Please design the link that carries a robot's wrist. Datum: the wrist centre; x back along the arm, y along the wrist's tilt axis.

At x 515 it bolts to a flange 126 mm across, with an 84 mm spigot 3 mm high and twelve M5 threads on 111. The wrist body is 72 mm wide, and it and the tool flange swing back as far as x 83. It hangs between a reducer (seat y -52, nose 72 mm, eight M4 on 81) and a bearing trunnion (seat y 52, pilot 56 mm, four M4 on 68).

A motor 40 mm square lies across the arm at x 125, from y -52 to 45, and drives the reducer by a belt outside y -52. Cables come through the middle from behind. The motor's plate takes four M4, 22 mm apart along the arm and 60 mm across it; each cover takes three M3, and two cable clips at y 52 take an M4 each. Two 5 mm gauge holes, one in the flange's rim and one in the edge of a cheek, serve to set the zeros of the arm's roll and the wrist's tilt.

Worst bending is 1.4 kN m at x 515. Overall width there and at the wrist stays under 180 mm, covers of 24 mm a side included. Mist, IP54. 300 a year; no dies.

Tube and fork are one A356 sand casting. A bolted joint between them would add weight and one more face to align, far out on the arm.

The tube is 93 mm outside with a 7 mm wall: 1.4 kN m / 37.9 cm³ = 37 MPa. It ends in a 12 mm flange for the twelve screws.

The fork's gap is 77 mm, 2.5 mm clear of the wrist body on each side, and its root lies at x 88, 5 mm behind the swing. Each cheek is 13.5 mm thick at its seat. The seats lie in pockets 8 mm deep, which give belt and cables more room under the covers; the rims at y ±60 take these, 168 mm over both.

Windows in the pocket floors let the motor in from one side and the cables out at the other. They also support the core. Seats, bores, rims and the flange face are machined.

The model, in CadQuery:

```python
"""Forearm."""

import math
import cadquery as cq

DRAFT = 1.2
STOCK = 2.5  # on cast faces that are machined
LEAD_IN = 0.5
EDGE_BREAK, BEVEL = 0.5, 1  # on cut edges that a hand meets: milled, or what facing leaves of a cast slope
PITCH = {3: 0.5, 4: 0.7}
TAP_DRILL = {3: 2.5, 4: 3.3}
CLEARANCE = {5: 5.5}
DRILL_POINT = 140
REAM_SHORT = 0.6
GASKET = 1


def polar(radius, angle):
    return radius * math.cos(math.radians(angle)), radius * math.sin(math.radians(angle))


def ring_of(count, d, start=0):
    return [polar(d / 2, start + 360 * k / count) for k in range(count)]


def corners(u, v):
    return [(u, v), (-u, v), (-u, -v), (u, -v)]


def lean(height, angle=DRAFT):
    return abs(height) * math.tan(math.radians(angle))


def up(z, x=0, y=0):
    return cq.Plane((x, y, z), (1, 0, 0), (0, 0, 1))


def down(z, x=0, y=0):
    return cq.Plane((x, y, z), (1, 0, 0), (0, 0, -1))


def near(y, x=0, z=0):
    """Faces -y; its coordinates are x and z."""
    return cq.Plane((x, y, z), (1, 0, 0), (0, -1, 0))


def far(y, x=0, z=0):
    """Faces +y; its coordinates are x and -z."""
    return cq.Plane((x, y, z), (1, 0, 0), (0, 1, 0))


def rear(x, y=0, z=0):
    """Faces +x; its coordinates are y and z."""
    return cq.Plane((x, y, z), (0, 1, 0), (1, 0, 0))


def front(x, y=0, z=0):
    """Faces -x; its coordinates are y and -z."""
    return cq.Plane((x, y, z), (0, 1, 0), (-1, 0, 0))


WAVE20_NOSE_D = 72
WAVE20_CASE_HOLES = (8, 4, 81, 22.5)  # count, thread, circle, first angle
ZERO_PIN = 5  # J4 rolls this link, J5 tilts the wrist and J6 turns the tool flange; J4 and J5 are at zero when a gauge bridges the hole here and the one in the neighbouring link
NOSE_R = 63
J4_ZERO_Y = 16
J5_CENTRES = 125
MOTOR_PLATE = (72, 40, 4)
MOTOR_PLATE_SLOTS = corners(11, 30)
FOREARM_FACE, FOREARM_FLANGE, FOREARM_SEAT_R, TUBE_R, FOREARM_WALL = 515, 12, 50.5, 46.5, 6
J4_SPIGOT = (84, 3)
FOREARM_BOLT, FOREARM_BOLT_SPOTS = 5, ring_of(12, 111)
WRIST_R, CHEEK_HALF, CHEEK_END, CHEEK_FACE, CHEEK_RIM = 56, 48, 180, 60, 10
FORK_GAP, FORK_CROTCH, POCKET_FLOOR = 38.5, 88, 52
BULGE_R, BULGE_X, BULGE_END = 59, 222, 252
SCOOP_X, SCOOP_FLOOR, SCOOP_R = 207, 54, 14  # the hollow in each flank, behind the cover

# socket screws: size, length, grip from the joint face to the heads, joint face, spots
WRIST_COVER_SPOTS = [(-51, 0), (104, 43), (104, -43)]
WRIST_COVER_BOLTS = [(3, 10, GASKET + 3.5, side(y), WRIST_COVER_SPOTS) for side, y in ((near, -CHEEK_FACE), (far, CHEEK_FACE))]
J5_CASE_BOLTS = (WAVE20_CASE_HOLES[1], 10, 3, near(-POCKET_FLOOR), ring_of(WAVE20_CASE_HOLES[0], *WAVE20_CASE_HOLES[2:]))
J5_PLATE_BOLTS = (4, 10, MOTOR_PLATE[2], near(-POCKET_FLOOR, J5_CENTRES), MOTOR_PLATE_SLOTS)
TRUNNION_PILOT = 56
TRUNNION_FLANGE = (80, 5)
WRIST_CLIP = (11, 10, 1.5, 14)
WRIST_PLUG_AT = (80, 7.5)
WRIST_CLIP_BOLT = (4, 8, WRIST_CLIP[2], far(POCKET_FLOOR), [(90, side * (WRIST_PLUG_AT[1] + WRIST_CLIP[3])) for side in (-1, 1)])
# reamed holes: diameter, depth, face, spots
FOREARM_ZEROS = [(ZERO_PIN, 8, up(NOSE_R), [(FOREARM_FACE - FOREARM_FLANGE / 2, J4_ZERO_Y)]), (ZERO_PIN, 5, down(-WRIST_R), [(0, -48)])]
TRUNNION_BOLTS = (4, 12, TRUNNION_FLANGE[1], far(POCKET_FLOOR), ring_of(4, 68, 45))


def polygon(points):
    """A sketch through (u, v) or (u, v, corner radius)."""
    sketch = cq.Sketch().polygon([p[:2] for p in points + points[:1]])
    for u, v, radius in (p for p in points if len(p) > 2):
        sketch = sketch.reset().vertices(cq.selectors.NearestToPointSelector((u, v, 0))).fillet(radius)
    return sketch.reset()


def band(plane, circles, inset=0):
    """The outline of a band laid anticlockwise round (u, v, radius); a negative radius bends it the other way."""
    circles = [(u, v, radius - inset) for u, v, radius in circles]
    normals = []
    for (ua, va, ra), (ub, vb, rb) in zip(circles, circles[1:] + circles[:1]):
        normals.append(math.degrees(math.atan2(vb - va, ub - ua) - math.acos((ra - rb) / math.hypot(ub - ua, vb - va))))
    outline = cq.Workplane(plane)
    for k, (u, v, radius) in enumerate(circles):
        start, end = normals[k - 1], normals[k]
        sweep = (end - start) % 360 - 360 * (radius < 0)
        arc = [polar(radius, start + sweep * share) for share in (0, 0.5, 1)]
        first, middle, last = [(u + du, v + dv) for du, dv in arc]
        outline = outline.lineTo(*first) if k else outline.moveTo(*first)
        outline = outline.threePointArc(middle, last)
    return outline.close()


def rounded(u0, u1, v0, v1, radius):
    """Corner circles of a rectangle, for band()."""
    return [(u1 - radius, v1 - radius, radius), (u0 + radius, v1 - radius, radius), (u0 + radius, v0 + radius, radius), (u1 - radius, v0 + radius, radius)]


def spin(plane, profile):
    """Revolves (radius, height) about the plane's z."""
    section = cq.Plane(plane.origin, plane.xDir, plane.yDir * -1)
    return cq.Workplane(section).placeSketch(polygon(profile)).revolve(360, (0, 0), (0, 1))


def tapered(circles, steps):
    """Straight walls along z through (height, inset)."""
    return cq.Workplane(obj=cq.Solid.makeLoft([band(up(height), circles, inset).val() for height, inset in steps], True))


def drafted(circles, half):
    """A prism that narrows with the draft both ways from the parting at z = 0."""
    return tapered(circles, [(-half, lean(half)), (0, 0), (half, lean(half))])


def placed(tool, face, spots):
    return cq.Workplane(face).pushPoints(spots).eachpoint(lambda loc: tool.val().moved(loc), True)


def bore(mouth, d, depth):
    """A machined bore with its lead-in; the mouth's z points out of it."""
    return spin(mouth, [(0, -depth), (d / 2, -depth), (d / 2, -LEAD_IN), (d / 2 + LEAD_IN, 0), (0, 0)])


def tap(size, length, grip, face, spots):
    r, drill = size / 2, TAP_DRILL[size] / 2
    thread_depth = math.ceil(2 * (length - grip + 1.6 * PITCH[size])) / 2
    drill_depth = thread_depth + math.ceil(4 * PITCH[size]) / 2
    point = drill / math.tan(math.radians(DRILL_POINT / 2))
    hole = spin(up(0), [(0, 0), (r, 0), (r, -thread_depth), (drill, -thread_depth), (drill, -drill_depth), (0, -drill_depth - point)])
    return placed(hole, face, spots)


def ream(d, depth, face, spots):
    """Blind holes that end in the drill's point."""
    r, drill = d / 2, (d - 0.2) / 2
    drill_depth = depth + REAM_SHORT
    point = drill / math.tan(math.radians(DRILL_POINT / 2))
    hole = spin(up(0), [(0, 1), (r, 1), (r, -depth), (drill, -depth), (drill, -drill_depth), (0, -drill_depth - point)])
    return placed(hole, face, spots)


def cheek_outline(half=CHEEK_HALF, r=WRIST_R, end=CHEEK_END, corner=20, waist=25):
    """A keyhole: round about J5, and straight back to the motor."""
    x = math.sqrt((r + waist) ** 2 - (half + waist) ** 2) + 6
    return [(0, 0, r), (x, -half - waist, -waist), (end - corner, corner - half, corner), (end - corner, half - corner, corner), (x, half + waist, -waist)]


def fork_windows():
    """Through the pockets' floors: for the J5 motor, and for the J6 cables."""
    return rounded(J5_CENTRES - 24, J5_CENTRES + 36, -24, 24, 6), rounded(J5_CENTRES - 24, CHEEK_END - 14, -24, 24, 10)


def forearm_outside():
    face, flange, side = FOREARM_FACE + STOCK, FOREARM_FACE - FOREARM_FLANGE - 2, CHEEK_FACE + STOCK
    plan = [(CHEEK_END - 6, side - 11, 12), (-WRIST_R - 20, side - 11, 12), (-WRIST_R - 20, 11 - side, 12), (CHEEK_END - 6, 11 - side, 12), (CHEEK_END + 40, -28, 12), (CHEEK_END + 40, 28, 12)]
    cheeks = band(near(0), cheek_outline(end=CHEEK_END + 60)).extrude(side + 2, both=True).intersect(drafted(plan, WRIST_R + 2))
    ring = (
        cq.Workplane(rear(flange - 2))
        .circle(NOSE_R)
        .extrude(face - flange + 4)
        .edges("<X")
        .chamfer(FOREARM_FACE - FOREARM_FLANGE - (flange - 2) + BEVEL)
        .edges(">X")
        .chamfer(face + 2 - FOREARM_FACE + BEVEL)
        .intersect(drafted(rounded(flange - 1, face + 1, -NOSE_R - 5, NOSE_R + 5, 2), NOSE_R + 1))
    )
    body = spin(rear(0), [(0, FORK_CROTCH - 10), (CHEEK_HALF - 3, FORK_CROTCH - 10), (CHEEK_HALF + 2, 140, 200), (BULGE_R + 1, BULGE_X, 50), (BULGE_R - 4, BULGE_END - 8, 10), (TUBE_R, BULGE_END, 10),
                          (TUBE_R, flange - 6, 3), (FOREARM_SEAT_R + 2, flange + 1), (0, flange + 1)])
    gap = rounded(-WRIST_R - 20, FORK_CROTCH, -FORK_GAP, FORK_GAP, 6)
    body = body.union(cheeks).union(ring).cut(tapered(gap, [(-WRIST_R - 4, -lean(WRIST_R + 4)), (0, 0), (WRIST_R + 4, -lean(WRIST_R + 4))]))
    for flank in (-1, 1):
        for way in (-1, 1):
            scoop = cq.Solid.makeCone(SCOOP_R, SCOOP_R + lean(BULGE_R), BULGE_R, cq.Vector(SCOOP_X, flank * (SCOOP_FLOOR + SCOOP_R), 0), cq.Vector(0, 0, way))
            body = body.cut(cq.Workplane(obj=scoop))
    return body


def forearm_core():
    """The tube's bore, the motor room and its windows."""
    inner, outside = TUBE_R - FOREARM_WALL - 1, CHEEK_FACE + 2 * STOCK
    core = spin(rear(0), [(0, CHEEK_END - 30), (inner, CHEEK_END - 30), (inner, CHEEK_END - 5), (BULGE_R - FOREARM_WALL - 1, BULGE_X, 10), (inner, BULGE_END - 5, 15),
                          (inner, FOREARM_FACE + 2 * STOCK), (0, FOREARM_FACE + 2 * STOCK)])
    room = rounded(FORK_CROTCH + FOREARM_WALL + 1, CHEEK_END + 20, FOREARM_WALL - CHEEK_HALF, CHEEK_HALF - FOREARM_WALL, 10)
    core = core.union(band(near(0), room).extrude(POCKET_FLOOR - 11, both=True))
    for side, way, window, d in zip((near, far), (-1, 1), fork_windows(), (WAVE20_NOSE_D, TRUNNION_PILOT)):
        core = (
            core.union(band(side(way * 30), window).extrude(outside - 30))
            .union(cq.Workplane(side(way * (FORK_GAP - 1))).circle(d / 2 - STOCK).extrude(outside - FORK_GAP + 1))
            .union(band(side(way * (POCKET_FLOOR + STOCK)), cheek_outline(), CHEEK_RIM + STOCK).extrude(outside - POCKET_FLOOR - STOCK))
        )
    return core


forearm = forearm_outside().cut(forearm_core())

for side, way, d, covers in zip((near, far), (-1, 1), (WAVE20_NOSE_D, TRUNNION_PILOT), WRIST_COVER_BOLTS):
    y = way * CHEEK_FACE
    forearm = forearm.cut(cq.Workplane(side(y)).circle(260).extrude(3 * STOCK))
    rim = forearm.faces("|Y").filter(lambda f: abs(f.Center().y - y) < 0.01).val()
    forearm = forearm.newObject([e for e in rim.outerWire().Edges() if e.Center().x < CHEEK_END]).chamfer(EDGE_BREAK)
    floor = side(way * POCKET_FLOOR)
    forearm = (
        forearm.cut(band(floor, cheek_outline(), CHEEK_RIM).extrude(CHEEK_FACE - POCKET_FLOOR))
        .cut(bore(floor, d, POCKET_FLOOR - FORK_GAP + 1))
        .cut(tap(*covers))
    )

forearm = (
    forearm.cut(cq.Workplane(rear(FOREARM_FACE)).circle(NOSE_R + 2).extrude(3 * STOCK))
    .cut(bore(rear(FOREARM_FACE), J4_SPIGOT[0], J4_SPIGOT[1] + 1))
    .cut(cq.Workplane(front(FOREARM_FACE)).pushPoints(FOREARM_BOLT_SPOTS).circle(CLEARANCE[FOREARM_BOLT] / 2).extrude(FOREARM_FLANGE))
    .cut(cq.Workplane(front(FOREARM_FACE - FOREARM_FLANGE)).circle(NOSE_R + 1).circle(FOREARM_SEAT_R).extrude(STOCK + 1))  # seat of the screw heads
)
for bolts in (J5_CASE_BOLTS, J5_PLATE_BOLTS, TRUNNION_BOLTS, WRIST_CLIP_BOLT):
    forearm = forearm.cut(tap(*bolts))
for pins in FOREARM_ZEROS:
    forearm = forearm.cut(ream(*pins))

result = forearm
```
